- Connects a robot joint's gear to the arm link that it swings, and carries the ring of the joint's angle sensor.
- Measured from the gear's output face along the axis:
  - gear output: 64 mm diameter, standing 3 mm out of the gear's fixed case, with eight M8 threads 12 mm deep on a 42 mm circle;
  - sensor ring: 70 mm bore, 80 mm outside, from 2 to 8 mm;
  - link: bears at 47 mm, in a pocket of 88 mm diameter and 14 mm depth, with six M6 screws on a 79 mm circle.
- Cap screws into the gear must be tightened from the link's side before the link goes on.
- Loads: 229 N m peak torque; 97 N m bending from the outstretched arm.
- 8 a year.

All the interfaces are round and share one axis, so the hub is turned from 6061-T6 and bored from both ends; only the bolt circles need the mill.

The screw heads decide the bore. Eight M8 heads of 13 mm on a 42 mm circle reach 55 mm across, so the bore is 58 mm. It ends at a 6.5 mm wall, which leaves an M8 × 16 screw 9.5 mm of thread in the gear.

The sensor ring sets the outside at 70 mm, so the tube's wall is 6 mm. Its section modulus is 17,800 mm³, and 97 N m stresses it by only 5 MPa. That stiffness helps, because the sensor reads the joint here.

A recess 1.5 mm deep centres the hub on the gear. At the other end a flange 10 mm thick fits the link's pocket with 0.05 mm of play and takes the six M6 threads.

The part in CadQuery (millimetres):

```python
"""Output hub. The gear's output face lies at z = -29, and the link toward -z."""

import cadquery as cq

CLEAR = {2.5: 2.9, 3: 3.4, 4: 4.5, 5: 5.5, 6: 6.6, 8: 9, 10: 11}
LEAD_IN = 0.5
PILOT_PLAY = 0.05
OUT, OUT_D, OUT_COUNT, OUT_PCD = 29, 64, 8, 42
RECESS = 1.5
HUB_D, HUB_BORE, HUB_FLANGE_D, HUB_PCD, HUB_END, HUB_WALL = 70, 58, 88, 79, -76, 6.5

face, floor = RECESS - OUT, -OUT - HUB_WALL
flange_r = HUB_FLANGE_D / 2 - PILOT_PLAY / 2
pilot_r = OUT_D / 2 + PILOT_PLAY / 2
c = LEAD_IN

# A turned section (r, z), drawn anticlockwise, with a lead-in on each square outside corner.
hub_profile = [
    (HUB_BORE / 2, HUB_END + c),
    (HUB_BORE / 2 + c, HUB_END),
    (flange_r - c, HUB_END),
    (flange_r, HUB_END + c),
    (flange_r, HUB_END + 10 - c),
    (flange_r - c, HUB_END + 10),
    (HUB_D / 2, HUB_END + 10),
    (HUB_D / 2, face - c),
    (HUB_D / 2 - c, face),
    (pilot_r + c, face),
    (pilot_r, face - c),
    (pilot_r, -OUT),
    (12 + c, -OUT),
    (12, -OUT - c),
    (12, floor + c),
    (12 + c, floor),
    (HUB_BORE / 2, floor),
]

out_bolts = (
    cq.Workplane("XY", origin=(0, 0, floor))
    .polarArray(OUT_PCD / 2, 0, 360, OUT_COUNT)
    .circle(CLEAR[8] / 2)
    .extrude(HUB_WALL)
)
hub_bolts = (
    cq.Workplane("XY", origin=(0, 0, HUB_END))
    .polarArray(HUB_PCD / 2, 30, 360, 6)
    .circle(6 / 2)
    .extrude(10)
)

result = (
    cq.Workplane("XZ")
    .polyline(hub_profile)
    .close()
    .revolve(360, (0, 0), (0, 1))
    .cut(out_bolts)
    .cut(hub_bolts)
)
```
